This wheel drives the rubber track of a panel-washing robot. We need 120 a year.

Measure from the wheel's middle plane.
- **Belt:** T10 teeth, 100 wide, wrapped half round, advancing 360 mm per turn (pitch radius 57.3). Its land lies 1 mm inside the pitch line and its tooth tips 3.5 mm inside. A guide rib, 10 wide on the middle plane, reaches in to radius 50.3.
- **Shaft:** 21.98 mm seat with a 6 × 6 × 50 key, centred, standing 2.5 mm proud. A 27 mm collar at -35 and a 27 mm sleeve at +35 clamp the wheel.
- **Side plates:** at -54 and +54.

Torque is 22 N m rated and 40 peak, at 75 rpm. It runs wet and outdoors, and crews carry the robot, so weight counts.

A belt that advances 360 mm per turn at 10 mm pitch needs 36 teeth. The wheel is turned from 6061-T6, which is light and doesn't rust, and hobbed: at 120 a year a mould won't pay.

The outside is 112.6 mm, so the belt's land rests on the tooth tops. The gaps go down to radius 53.25, half a millimetre below the belt's tooth tips. A groove 11 wide and 99 across at its floor clears the guide rib by 0.5 mm each side and 0.8 below.

The wheel is 70 wide, which fills the space between collar and sleeve. At 40 N m the key presses with 40 / 0.011 = 3,640 N on 44 × 2.5 mm, or 33 MPa, which aluminium bears.

Six 25 mm holes on a 64 mm circle take out weight. They leave 5 mm under the groove and 7 mm between holes, and the keyway points between two of them.

The part in build123d (millimetres):

```python
"""Track wheel."""

import math
from build123d import *

BELT_PITCH = 10
WHEEL_TEETH = 36
PITCH_R = WHEEL_TEETH * BELT_PITCH / (2 * math.pi)
WHEEL_W, WHEEL_D = 70, 112.6
TOOTH_MODULE, TOOTH_ANGLE, TOOTH_SHIFT, TOOTH_PLAY = 3, 14.5, 1, 0.9  # the hob setting that gives the gap for a T10 tooth
WHEEL_GROOVE_W, WHEEL_GROOVE_D = 11, 99
WHEEL_HOLES = (6, 25, 64)
WHEEL_SEAT = 22
WHEEL_KEY = (6, 50, 3.5)
HUB_KEYWAY = {6: 2.8, 5: 2.3}  # DIN 6885: depth in the hub
LEAD_IN = 0.5
BOTH = (1, -1)


def polar(r, degrees):
    return r * math.cos(math.radians(degrees)), r * math.sin(math.radians(degrees))


def circle_of(pcd, count=4, start=0):
    return [polar(pcd / 2, start + 360 * k / count) for k in range(count)]


def stepped(z, *steps, bore=False):
    """(r, z) along a turned face from z upward through steps of (diameter, to z), with a lead-in on each outer corner."""
    way, line = (1 if bore else -1), []
    for k, (d, to) in enumerate(steps):
        r = d / 2
        free = [n < 0 or n == len(steps) or (steps[n][0] - d) * way >= 2 * LEAD_IN for n in (k - 1, k + 1)]
        line += [(r + way * LEAD_IN, z), (r, z + LEAD_IN)] if free[0] else [(r, z)]
        line += [(r, to - LEAD_IN), (r + way * LEAD_IN, to)] if free[1] else [(r, to)]
        z = to
    return [p for k, p in enumerate(line) if k == 0 or math.dist(p, line[k - 1]) > 1e-6]


def half_section(outside, inside=None):
    inside = inside or [(0, outside[0][1]), (0, outside[-1][1])]
    with BuildSketch(Plane.XZ) as section:
        Polygon(*outside, *inside[::-1], align=None)
    return section.sketch


def ring_section(d_in, d_out, z, width):
    return half_section([(d_out / 2, z), (d_out / 2, z + width)], [(d_in / 2, z), (d_in / 2, z + width)])


def hub_keyway(bore, width):
    with BuildSketch() as slot:
        Rectangle(bore / 2 + HUB_KEYWAY[width], width, align=(Align.MIN, Align.CENTER))
    return slot.sketch


WHEEL_RIM = stepped(-WHEEL_W / 2, (WHEEL_D, WHEEL_W / 2))
WHEEL_BORE = stepped(-WHEEL_W / 2, (WHEEL_SEAT, WHEEL_W / 2), bore=True)


def tooth_gap():
    angle, rolling = math.radians(TOOTH_ANGLE), TOOTH_MODULE * WHEEL_TEETH / 2
    width = TOOTH_MODULE * (math.pi / 2 - 2 * TOOTH_SHIFT * math.tan(angle)) + TOOTH_PLAY
    root = rolling + TOOTH_MODULE * (TOOTH_SHIFT - 1.25)

    def flank(r, side):
        a = math.acos(rolling * math.cos(angle) / r)
        half = width / (2 * rolling) + math.tan(a) - a - math.tan(angle) + angle
        return r * math.cos(half), side * r * math.sin(half)

    radii = (root, (root + PITCH_R) / 2, PITCH_R)
    with BuildSketch() as gap:
        with BuildLine():
            for side in BOTH:
                ThreePointArc(*[flank(r, side) for r in radii])
            for r in radii[::2]:
                ThreePointArc(flank(r, 1), (r, 0), flank(r, -1))
        make_face()
    return gap.sketch


def lightening(holes):
    count, _, pcd = holes
    return circle_of(pcd, count, 180 / count)


def toothed_wheel(bore, holes):
    with BuildPart() as wheel:
        revolve(half_section(WHEEL_RIM, bore), Axis.Z)
        revolve(ring_section(WHEEL_GROOVE_D, WHEEL_D + 2, -WHEEL_GROOVE_W / 2, WHEEL_GROOVE_W), Axis.Z, mode=Mode.SUBTRACT)
        with BuildSketch():
            with PolarLocations(0, WHEEL_TEETH):
                add(tooth_gap())
            with Locations(*lightening(holes)):
                Circle(holes[1] / 2)
        extrude(amount=WHEEL_W, both=True, mode=Mode.SUBTRACT)
    return wheel.part


with BuildPart() as wheel:
    add(toothed_wheel(WHEEL_BORE, WHEEL_HOLES))
    extrude(hub_keyway(WHEEL_SEAT, WHEEL_KEY[0]), WHEEL_W, both=True, mode=Mode.SUBTRACT)

result = wheel.part
```
